Two thruster pods flank the tapering tail of an underwater vehicle. You are designing the forward of the two transverse plates that hold them.

The datum is the hull's axis. Each pod is a tube of 130 mm, with its axis 240 mm to the side at the same height. On its inboard side it has two M8 threads, 11 mm above and below the middle. They start 59 mm from the pod's axis and are 21.5 mm deep. The bolts must go in from inside the tail.

Four aluminium frame members, 19.05 mm thick, run through at the diagonals, with inner edges 138.4 mm out. The skin's inside radius here is 192.4 mm, and it is open at the pods. A foam slab bolts to the fore face with M8 at 110 mm above and below the axis. Two anodes need M12 at 120 mm to each side and 55 mm down.

Each pod pushes with 430 N, shared with the aft plate. Seawater; four a year.

The plate's share of the thrust is 215 N at each pod, which hardly bends it. The bolts shape it instead. They must run through the plate's own thickness, from the middle out to the pods.

It is cut by laser from 12.7 mm 6061 and welded into the frame by four notches. On each flank a saddle of 65 mm radius is cut into the disc and cradles the pod over about 80 mm of height.

A window of 180 x 56 mm in the centre gives access. An M8 x 110 bolt with its head is 118 mm long, so it can be turned into line inside the window and pushed outward. It runs through 85 mm of plate and reaches well into the pod's thread. The 9 mm holes leave 1.85 mm of metal on each side. That is thin, but the plate is only squeezed along the bolt there. They are drilled after the frame is welded, so they line up with the finished saddles.

CAD program (build123d, mm):

```python
"""Fore yoke."""

import functools
import math
from collections import namedtuple
from types import SimpleNamespace
from build123d import *

PLATE, HEAVY_PLATE = 12.7, 19.05  # frames and bulkheads; root rings and tail longerons
WELD_GAP = 0.15
HULL_R = 350
SKIN = 6
NOSE_TIP = 170
NOSE_R = 280
NOSE_END = 730
TAIL_START = 3840
TAIL_ARC = 1900
TAIL_ANGLE = 21.5
DIAGONALS = (45, 135, 225, 315)
HULL_FORE, HULL_AFT = 1830, 3470
LONGERON = 50
CONE_BOLT_Z = 110
YOKE_ANODE = (120, -55)
YOKE, YOKE_ARM, YOKE_WINDOW, FOOT_BOLT_Z = PLATE, 80, (180, 56), 11
MAIN = SimpleNamespace(name="Main", r=65, bore_r=58, tube=200, spigot=32, body=30, nose=92, tip_r=42, cord=3, screw=5, screw_angles=(90, 180, 270), screw_length=20,
                       bearing=(25, 52, 15), seat_r=16, rotor_r=36, end_turns=14, port=16, plug=10, mouth_r=59, mouth=(18, 21), splice_r=35, well=(20, 39, 135), wire=4.5,
                       collar=14, bladder_r=36, fold=5, crown=(6, 4), stroke=12, chamber=52, nose_screw_length=16, spring=(3, 36, 6, 72), play=0.07,
                       straight=40, cone=112, cone_r=42, seal_r=21, sleeve=(31.75, 3.2), spider=16, spider_screw_r=33, vane=10, duct_r=111, vane_play=0.05,
                       hub=60, hub_r=35, hub_bore=20, key=(6, 6, 40), key_depth=3.5, spinner=24, spinner_screw=8, pitch=300, blade=(44, 92))
RADIAL_SCREW_Z = 11
POD_X = 4567
POD_Y = 240
YOKE_X = (POD_X + RADIAL_SCREW_Z, POD_X + MAIN.tube - RADIAL_SCREW_Z)
Thread = namedtuple("Thread", "pitch clear head sunk key")
METRIC = {3: Thread(0.5, 3.4, 5.5, 6.72, 2.5), 4: Thread(0.7, 4.5, 7, 8.96, 3), 5: Thread(0.8, 5.5, 8.5, 11.2, 4), 6: Thread(1, 6.6, 10, 13.44, 5),
          8: Thread(1.25, 9, 13, 17.92, 6), 10: Thread(1.5, 11, 16, 22.4, 8), 12: Thread(1.75, 13.5, 18, 26.88, 10), 16: Thread(2, 17.5, 24, 33.6, 14)}
Bore = namedtuple("Bore", "at d depth tap thread pitch sink ream flat", defaults=(0, 0, 0, 0, 0, False))  # at: the mouth, with z out of the work
FLIP = Rot(180, 0, 0)


def sin(degrees):
    return math.sin(math.radians(degrees))


def cos(degrees):
    return math.cos(math.radians(degrees))


def place(origin, z_dir, x_dir=None):
    return Plane(origin=origin, x_dir=x_dir, z_dir=z_dir).location


def lift(z):
    return Pos(0, 0, z)


def clear(at, m, depth):
    return Bore(at, METRIC[m].clear, depth + 1)


def tapped(at, m, thread, pitch=0, depth=0):
    pitch = pitch or METRIC[m].pitch
    return Bore(at, round(m - pitch + 0.01, 1), depth or thread + 2.5 * pitch, m, thread, pitch)


def tapped_through(at, m, thickness, pitch=0):
    return tapped(at, m, thickness + 2.5 * (pitch or METRIC[m].pitch), pitch)


def outline(points):
    """A face through (x, y) points; (x, y, r) is reached by an arc of radius r, which bulges to the left if r is positive."""
    with BuildSketch() as face:
        with BuildLine():
            for a, b in zip(points, [*points[1:], points[0]]):
                if math.dist(a[:2], b[:2]) > 1e-6:
                    RadiusArc(a[:2], b[:2], b[2]) if len(b) > 2 else Line(a[:2], b[:2])
        make_face()
    return face.sketch.face()


def turned(points, mode=Mode.ADD):
    """Revolves (r, z) points about z."""
    revolve(Plane.XZ * outline(points), Axis.Z, mode=mode)


@functools.cache
def cutter(d, depth, tap, thread, pitch, sink, ream, flat):
    mouth = (tap or ream or d) / 2
    points = [(0, 2), (sink / 2 + 2, 2), (mouth, mouth - sink / 2)] if sink else [(0, 2), (mouth, 2)]
    if tap or ream:
        points += [(mouth, -(thread or depth)), (d / 2, -(thread or depth))]
    with BuildPart() as tool:
        turned(points + [(d / 2, -depth), (0, -depth - (0 if flat else 0.3 * d))])
    return tool.part


def drill(piece, bores):
    """Cuts the holes, and keeps their list and the blank with the piece."""
    blank = piece.part
    add([b.at * cutter(*b[1:]) for b in bores], mode=Mode.SUBTRACT)
    piece.part.blank, piece.part.bores = blank, bores


def ogive(r, length, tip_r):
    """A nose of two arcs: the radius of its shoulder, and the sine of the slope of the normal where the two meet."""
    shoulder = ((length - tip_r) ** 2 + r**2 - tip_r**2) / (2 * (r - tip_r))
    return shoulder, (length - tip_r) / (shoulder - tip_r)


def skin_arcs(inset):
    """The skin's line, inset below the surface, as stretches (last x, centre x, centre r, radius); a radius of 0 is straight."""
    shoulder, lean = ogive(HULL_R, NOSE_END - NOSE_TIP, NOSE_R)
    return [(NOSE_TIP + NOSE_R - (NOSE_R - inset) * lean, NOSE_TIP + NOSE_R, 0, NOSE_R - inset),
            (NOSE_END, NOSE_END, HULL_R - shoulder, shoulder - inset),
            (TAIL_START, 0, 0, 0),
            (TAIL_START + (TAIL_ARC - inset) * sin(TAIL_ANGLE), TAIL_START, HULL_R - TAIL_ARC, TAIL_ARC - inset),
            (math.inf, 0, 0, 0)]


def skin_r(x, inset=0):
    arcs = skin_arcs(inset)
    last, cx, cr, radius = next(arc for arc in arcs if x <= arc[0])
    if radius:
        return cr + math.sqrt(max(radius**2 - (x - cx) ** 2, 0))
    return HULL_R - inset if x <= TAIL_START else skin_r(arcs[3][0], inset) - (x - arcs[3][0]) * sin(TAIL_ANGLE) / cos(TAIL_ANGLE)


HULL_MID = (HULL_FORE + HULL_AFT) / 2
LONGERON_INSET = SKIN + 0.3
CONE_BOLTS = [Pos(0, side * CONE_BOLT_Z) for side in (-1, 1)]
YOKE_ANODES = [Pos(side * YOKE_ANODE[0], YOKE_ANODE[1]) for side in (-1, 1)]


def frame_r(x, thickness=PLATE):
    return round(min(skin_r(x + side * thickness / 2, SKIN + 0.5) for side in (-1, 1)), 1)


def cut_notches(x, thickness=PLATE):
    """Four notches for the longerons, in the sketch of a transverse plate."""
    bottom = min(skin_r(x + side * thickness / 2, LONGERON_INSET + LONGERON) for side in (-1, 1)) - WELD_GAP
    with PolarLocations(round(bottom, 1), 4, DIAGONALS[0]):
        Rectangle(2 * LONGERON, (PLATE if x < HULL_MID else HEAVY_PLATE) + 2 * WELD_GAP, align=(Align.MIN, Align.CENTER), mode=Mode.SUBTRACT)


def face_holes(places, m):
    return [tapped_through(p * lift(PLATE), m, PLATE) for p in places]


FOOT_BOLTS = [place((side * YOKE_WINDOW[0] / 2, z, YOKE / 2), (-side, 0, 0), (0, 0, 1)) for side in (-1, 1) for z in (-FOOT_BOLT_Z, FOOT_BOLT_Z)]
x = YOKE_X[0]
bores = [*face_holes(CONE_BOLTS, 8), *face_holes(YOKE_ANODES, 12)]

with BuildPart() as plate:
    with BuildSketch() as shape:
        Circle(frame_r(x, YOKE))
        Rectangle(2 * (POD_Y - 40), YOKE_ARM)
        if frame_r(x, YOKE) < POD_Y - MAIN.r:
            fillet([v for v in shape.vertices() if abs(abs(v.Y) - YOKE_ARM / 2) < 0.01 and abs(v.X) < POD_Y - MAIN.r], 10)
        with GridLocations(2 * POD_Y, 0, 2, 1):
            Circle(MAIN.r, mode=Mode.SUBTRACT)
        RectangleRounded(*YOKE_WINDOW, 9, mode=Mode.SUBTRACT)
        cut_notches(x, YOKE)
    extrude(amount=YOKE)
    drill(plate, [*(clear(p * lift(YOKE_WINDOW[0] / 2 - POD_Y + MAIN.r - 2) * FLIP, 8, POD_Y - MAIN.r - YOKE_WINDOW[0] / 2 + 2) for p in FOOT_BOLTS), *bores])

result = plate.part
```
